A 5 g laser ranger must look straight ahead from the front of a drone's deck, and needs something to stand on. Use the deck's top, the centre line and the ranger's flat back as datum.

The ranger's body is 26 mm wide, 18 high and 13 deep, with ears that make it 36 wide. Its axis lies 16.5 mm above the deck. Two M2.5 threads, 15 mm to each side at axis height, open at its back. The deck has two 3.2 mm holes for M3 bolts, 12 mm to each side and 8 mm ahead of the ranger's back. A cover closes the space 14 mm ahead of that back, and a circuit board begins 8.5 mm behind it. Its aim must not shift with rotor shake. One per aircraft, 100 a year.

An angle of 1 mm sheet is all that 5 g needs. The material is 5052-H32, which takes a bend with a 1 mm inside radius without cracking; the harder 6061-T6 might not.

The foot points forwards, under the ranger, because the deck's holes lie there. It ends level with the ranger's front, 13 mm ahead of its back, and so stays clear of the cover. Between foot and ranger there are 6.5 mm, enough for the bolt heads; the bracket is bolted down first and the ranger screwed on from behind.

The upright is 22 mm high and 38 mm wide, so it backs the ears over their full width and leaves metal above the screw holes. All four holes are cut in the flat blank, and one bend sets the aim. The free corners are rounded to 2 mm.

The model, in build123d:

```python
"""Ranger bracket. z = 0 is the deck's top, and the ranger looks along -y.

y = 0 is the upright's rear face; the ranger's back lies against its front, at y = -1."""

from build123d import *

M3_CLEAR = 3.2
M25_CLEAR = 2.7
EYE_Z = 16.5
RANGER_BOLT = 15
BRACKET_T, BRACKET_W, BRACKET_H, BRACKET_FOOT, BRACKET_BOLT = 1, 38, 22, 14, (12, 9)


def pair(x, y):
    return [(-x, y), (x, y)]


with BuildPart() as bracket:
    with BuildSketch(Plane.YZ) as side:
        Polygon((0, 0), (0, BRACKET_H), (-BRACKET_T, BRACKET_H), (-BRACKET_T, BRACKET_T), (-BRACKET_FOOT, BRACKET_T), (-BRACKET_FOOT, 0), align=None)
        fillet(side.vertices().sort_by_distance((0, 0, 0))[1], BRACKET_T)
        fillet(side.vertices().sort_by_distance((0, 0, 0))[0], 2 * BRACKET_T)
    extrude(amount=BRACKET_W / 2, both=True)
    fillet(bracket.edges().filter_by(Axis.Y).group_by(Axis.Z)[-1] + bracket.edges().filter_by(Axis.Z).group_by(Axis.Y)[0], 2)
    with Locations(*pair(BRACKET_BOLT[0], -BRACKET_BOLT[1])):
        Hole(M3_CLEAR / 2)
    with Locations(Plane.XZ), Locations(*pair(RANGER_BOLT, EYE_Z)):
        Hole(M25_CLEAR / 2)

result = bracket.part
```
